Between a toy robot's body and its head goes a short neck. People will lift the toy by its head, so the joint must hold about 1 N. Origin: middle of the body's top face; y runs backward, z up.

- Two body tongues, 4 × 0.23 mm, stand at y ±4.3. They fold toward the middle with their undersides at z 0.73.
- Two lugs rise 0.3 mm from the body at x ±5.2 to 5.7, y −1 to 1.5.
- The head is centred at y 0.5. Its inside is 27.5 mm wide, 11.77 mm from centre to back and to the cheeks, with a crease reaching 13.27 mm forward.
- The head's lower rims turn in 1 mm, with their upper faces at z 3.51. Its back wall and a front prop stand at z 3.74. The wall takes up the last 0.23 mm of the 11.77 mm, and the cheeks turn in 1 mm behind its ends. The prop is 6 mm wide and stands 11.3 mm ahead of the head's centre.
- Dry indoor use. Annual need: 20,000.

The neck has to join a small footing on the body to the full outline of the head within 3.7 mm of height. A funnel does that in one shallow draw of 0.23 mm steel, tinned and lacquered afterward. Over a sharp die edge the sheet would tear between wall and rim, so this corner has a radius of 0.5 mm on its underside. The radius ends 0.07 mm short of the head's rims. When the head shifts sideways by its play, a rim reaches 0.03 mm under the radius, which is only 0.001 mm deep there.

Its floor is 19.4 × 15.4 mm, and the walls flare 3 mm on each side. The flat rim follows the creased outline of the head with 0.1 mm play. The head's turned-in rims catch under it, and the head's back and prop stand on top, so the head is held both ways. At the back, 0.1 mm of play all along would leave too narrow a support: the rim would reach under only 0.13 mm of the 0.23 mm wall, and under 0.03 mm when the head shifts back by its play. So the rim's rear edge goes 0.2 mm further back over its middle 25 mm, between the turned-in cheeks. There it carries the wall's full thickness, even when the head has shifted.

In the floor a pad of 12.5 × 11 mm is raised 0.5 mm. It clears the 0.3 mm lugs and puts the sheet's upper face at 0.73 mm, where the tongues fold down on it. Two slots, 4.3 × 0.63 mm, let the tongues through.

CAD program (build123d, mm):

```python
"""Neck. The origin is below the head's centre, at y 0.5 in the brief; z = 0 is the body's top face."""

import math
from functools import cache
from build123d import *

TIN, TIN_R = 0.23, 0.2  # thickness, inner bend radius
LAP = 0.05  # play under a flange
SLOT_W = TIN + 2 * TIN_R
BODY_Z1 = 69
WRAP_INSET = TIN + LAP
WRAP_TOP = BODY_Z1 - WRAP_INSET
HEAD_W = 28
HEAD_D = 24
HEAD_Y = 0.5
HEAD_Z0 = 72
HEAD_V = 1.5
NECK_W, NECK_D, NECK_FLARE, NECK_R = 19.4, 15.4, 3, 1.5
NECK_TAB_Y, NECK_TAB_W, NECK_PAD, NECK_PAD_H = 4.3, 4, (12.5, 11), 0.5
NECK_RIM_R = 0.5  # between wall and rim, on the underside
NECK_LEDGE = (25, 0.2)  # the rim's step under the head's back: width, depth


def outline(corners):
    """A polygon whose corners may carry a radius: (x, y) or (x, y, r)."""
    if sum(a[0] * b[1] - a[1] * b[0] for a, b in zip(corners, [*corners[1:], corners[0]])) < 0:
        corners = corners[::-1]
    with BuildSketch() as sketch:
        Polygon(*[c[:2] for c in corners], align=None)
        for c in corners:
            if len(c) > 2:
                fillet(sketch.vertices().sort_by_distance(c[:2])[0], c[2])
    return sketch.sketch


def rounded(width, height, radius):
    with BuildSketch() as sketch:
        if 2 * radius < min(width, height):
            RectangleRounded(width, height, radius)
        elif width == height:
            Circle(radius)
        else:
            SlotOverall(max(width, height), min(width, height), rotation=90 * (height > width))
    return sketch.sketch


def pad(plane, sketch, start, end, mode=Mode.ADD):
    extrude(plane.offset(start) * sketch, amount=end - start, dir=plane.z_dir, mode=mode)


def cut(plane, sketch, start, end):
    pad(plane, sketch, start, end, Mode.SUBTRACT)


def slot(at, width, height):
    return Pos(*at) * rounded(width, height, TIN_R)


def head_plan(inset):
    """Rear right corner, round the creased face, to the rear left corner."""
    slope = math.atan2(HEAD_V, HEAD_W / 2)
    x, nose = HEAD_W / 2 - inset, -HEAD_D / 2 - HEAD_V + inset / math.cos(slope)
    cheek = nose + x * math.tan(slope)
    return [(-x, HEAD_D / 2 - inset), (-x, cheek), (0, nose), (x, cheek), (x, HEAD_D / 2 - inset)]


NECK_H = HEAD_Z0 + TIN - WRAP_TOP  # from its floor to the underside of its rim


@cache
def neck_form(inset):
    """The funnel under the head, floor on z = 0."""
    shrink = inset * math.tan(math.pi / 8)
    with BuildPart() as form:
        ends = ((inset, -2 * shrink), (NECK_H + inset, 2 * (NECK_FLARE - shrink)))
        loft([Pos(0, 0, z) * rounded(NECK_W + g, NECK_D + g, NECK_R - shrink) for z, g in ends], ruled=True)
        fillet(form.edges().group_by(Axis.Z)[0], 0.8 - inset)
        grow = NECK_PAD_H + shrink
        seat = rounded(NECK_PAD[0] + 2 * grow, NECK_PAD[1] + 2 * grow, 1 + grow)
        extrude(Pos(0, -HEAD_Y, inset) * seat, amount=NECK_PAD_H, taper=45, mode=Mode.SUBTRACT)
    return form.part


with BuildPart() as neck:
    rim = [(x, HEAD_D / 2 - TIN - 2 * LAP if y > 0 else y, 0.5) for x, y in head_plan(TIN + 2 * LAP)]
    half, rear = NECK_LEDGE[0] / 2, rim[0][1]
    ledge = [(half, rear), (half, rear + NECK_LEDGE[1]), (-half, rear + NECK_LEDGE[1]), (-half, rear)]  # between the turned-in cheeks
    pad(Plane.XY, outline(rim + ledge), NECK_H, NECK_H + TIN)
    add(neck_form(0))
    # the sheet is drawn over a round die edge: first its underside, then its upper face
    fillet(neck.faces().filter_by(Axis.Z).sort_by(Axis.Z)[-2].inner_wires()[0].edges(), NECK_RIM_R)
    add(neck_form(TIN), mode=Mode.SUBTRACT)
    fillet(neck.faces().filter_by(Axis.Z).sort_by(Axis.Z)[-1].inner_wires()[0].edges(), NECK_RIM_R + TIN)
    for end in (-1, 1):
        cut(Plane.XY, slot((0, end * NECK_TAB_Y - HEAD_Y), NECK_TAB_W + 0.3, SLOT_W), -1, 1)

result = neck.part
```
